This is the lower half of a duct that leads an instrument's hot exhaust down to a vent in a robot's rear wall. The other half, a roof, brings the side walls of the mouth and slope. This half must bring those of the outlet, and the two are welded together.

Datum: middle of the mouth's lower edge; x forward, z up. The outside is 156 mm wide. The underside runs level from the mouth to x = -15, slopes to (-106.5, -32), then runs level to x = -137. The outlet is 50 mm high outside. The roof's tongues, 8 mm long, meet the outlet's walls at x = -122, z = 18, and the two halves should locate each other for welding.

The mouth end is screwed to a plate's rear face at x = -2, with M3 holes at y = ±72, z = -13.5. Upper mounts on the roof fix the duct's position, so this joint has to accept weld errors. 600 a year.

Both bends of the floor run straight across, so one laser-cut sheet can be folded to the whole profile. 5052-H32, 1.5 mm thick, folds and welds well and keeps the duct light. It is powder coated after welding.

At the outlet the sheet's edges fold up into side walls, with reliefs at the kink so that the two fold directions don't tear each other. Notches in the top of these walls take the roof's tongues with 0.2 mm of play. Near the mouth the floor has 8 mm tenons of its own, which reach out to the full 156 mm and set the roof's walls. The fitter can then weld without a jig.

At the mouth the sheet turns down into a flange against the plate. Its ears, 158 mm across, carry upright slots of 4 x 6 mm. They give an M3 screw 3 mm of height and 1 mm sideways, which takes up the weld's errors.

CAD program (CadQuery, mm):

```python
"""Duct floor."""

import math

import cadquery as cq

FOOT_H = 20
BASE_T = 4
BASE_REAR = -116
FLANGE_Y = 72
FLANGE_SCREW_Z = BASE_T + 1
SHEET_T, BEND_R, CORNER_R, SEAM = 1.5, 1.5, 2, 0.2
HALF_T = SHEET_T / 2
DUCT_X, DUCT_Z, DUCT_W, DUCT_L, MOUTH_H = -114, 38.5, 156, 137, 69.5
FLOOR_KINK, OUTLET_KINK, OUTLET_Z, OUTLET_H = -15, -106.5, -32, 50
INNER_W = DUCT_W - 2 * (SHEET_T + SEAM)
FLOOR_EDGE = [(-DUCT_L, OUTLET_Z), (OUTLET_KINK, OUTLET_Z), (FLOOR_KINK, 0), (0, 0)]
FLANGE_X, FLANGE_LOW = BASE_REAR - DUCT_X - HALF_T, FOOT_H - DUCT_Z
FLANGE_NECK_W, FLANGE_W, FLANGE_EAR_H = 144, 158, 11.5
SLOT_W, SLOT_L = 4, 6  # the roof's upper mounts locate the duct; the flange's slots take up the weldment's errors
SLOT_Z = FLANGE_LOW + FLANGE_SCREW_Z + 0.5
FLOOR_LINE = [(x, z + HALF_T) for x, z in FLOOR_EDGE[:-1]] + [(FLANGE_X, HALF_T), (FLANGE_X, FLANGE_LOW)]
TAB_W = 12
TENON_X, TENON_L, TENON_PLAY = -122, 8, 0.2  # tenons set the two shells for welding
MOUTH_TENON_X = -9.5
RELIEF, FOLD_DEPTH = 1.5, SHEET_T + BEND_R + 0.5  # corner reliefs: to each side of a kink, and from the outer faces
CREST_W, SLIT_W = DUCT_W - 2 * FOLD_DEPTH, 0.6
LOW = (True, True, False)


def folded(line, width):
    """A strip of sheet, bent along its middle line in the xz plane."""
    points = [cq.Vector(x, z, 0) for x, z in line]
    legs = [(b - a).normalized() for a, b in zip(points, points[1:])]
    normals = [cq.Vector(-leg.y, leg.x, 0) for leg in legs]
    mitres = [(m + n) * (1 / (1 + m.dot(n))) for m, n in zip(normals, normals[1:])]
    offsets = [n * HALF_T for n in [normals[0], *mitres, normals[-1]]]
    upper = [p + o for p, o in zip(points, offsets)]
    lower = [p - o for p, o in zip(points, offsets)]
    outline = [(p.x, p.y) for p in upper + lower[::-1]]
    strip = cq.Workplane("XZ").polyline(outline).close().extrude(width / 2, both=True)
    for i in range(1, len(points) - 1):
        turns_up = legs[i - 1].cross(legs[i]).z > 0
        inner, outer = (upper[i], lower[i]) if turns_up else (lower[i], upper[i])
        for corner, radius in ((inner, BEND_R), (outer, BEND_R + SHEET_T)):
            strip = strip.edges(cq.selectors.NearestToPointSelector((corner.x, 0, corner.y))).fillet(radius)
    return strip


def turned_edges():
    """The outlet's leg of the floor, with both edges bent up to carry the cheeks."""
    length = DUCT_L + OUTLET_KINK - RELIEF
    hollow = (
        cq.Workplane(origin=(-DUCT_L, 0, OUTLET_Z + SHEET_T))
        .box(length, DUCT_W - 2 * SHEET_T, FOLD_DEPTH - SHEET_T, centered=(False, True, False))
        .edges("|X and <Z")
        .fillet(BEND_R)
    )
    return (
        cq.Workplane(origin=(-DUCT_L, 0, OUTLET_Z))
        .box(length, DUCT_W, FOLD_DEPTH, centered=(False, True, False))
        .edges("|X and <Z")
        .fillet(BEND_R + SHEET_T)
        .cut(hollow)
    )


def outlet_cheek():
    """The side wall that is folded up from the duct's outlet."""
    bottom, top = OUTLET_Z + FOLD_DEPTH, OUTLET_Z + OUTLET_H
    right, notch = OUTLET_KINK - SEAM, (TENON_L + TENON_PLAY) / 2
    return (
        cq.Workplane("XZ", origin=(0, DUCT_W / 2, 0))
        .polyline([
            (-DUCT_L, bottom),
            (right, bottom),
            (right, top - FOLD_DEPTH),
            (OUTLET_KINK - RELIEF, top - FOLD_DEPTH),
            (OUTLET_KINK - RELIEF, top),
            (TENON_X + notch, top),
            (TENON_X + notch, top - SHEET_T),
            (TENON_X - notch, top - SHEET_T),
            (TENON_X - notch, top),
            (-DUCT_L, top),
        ])
        .close()
        .extrude(SHEET_T)
    )


strip, wide, fold, cheek = folded(FLOOR_LINE, CREST_W), folded(FLOOR_LINE, INNER_W), turned_edges(), outlet_cheek()

# the wide strip starts past the outlet's kink
outlet_end = cq.Workplane(origin=(OUTLET_KINK + RELIEF - DUCT_L, 0, 0)).box(
    DUCT_L, 2 * DUCT_W, 4 * OUTLET_H, centered=(False, True, True)
)
floor = wide.cut(outlet_end).union(strip).union(fold).union(cheek).union(cheek.mirror("XZ"))

mouth_tenons = cq.Workplane(origin=(MOUTH_TENON_X, 0, 0)).box(TENON_L, DUCT_W, SHEET_T, centered=LOW)
neck_sides = (
    cq.Workplane(origin=(FLANGE_X - HALF_T - BEND_R, 0, 0))
    .pushPoints([(0, s * (FLANGE_NECK_W + TAB_W) / 2) for s in (-1, 1)])
    .box(TAB_W, TAB_W, MOUTH_H, centered=(False, True, True))
)
floor = floor.union(mouth_tenons).cut(neck_sides)

flange = (
    cq.Workplane("YZ", origin=(FLANGE_X, 0, FLANGE_LOW + FLANGE_EAR_H / 2))
    .rect(FLANGE_W, FLANGE_EAR_H)
    .extrude(HALF_T, both=True)
    .edges("|X")
    .fillet(CORNER_R)
)
slots = (
    cq.Workplane("YZ", origin=(FLANGE_X, 0, 0))
    .pushPoints([(-FLANGE_Y, SLOT_Z), (FLANGE_Y, SLOT_Z)])
    .slot2D(SLOT_L, SLOT_W, 90)
    .extrude(HALF_T, both=True)
)
slit = cq.Workplane(origin=(FLANGE_X, 0, FLANGE_LOW)).box(SHEET_T, SLIT_W, -FLANGE_LOW - BEND_R, centered=LOW)

result = floor.union(flange).cut(slots).cut(slit)
```
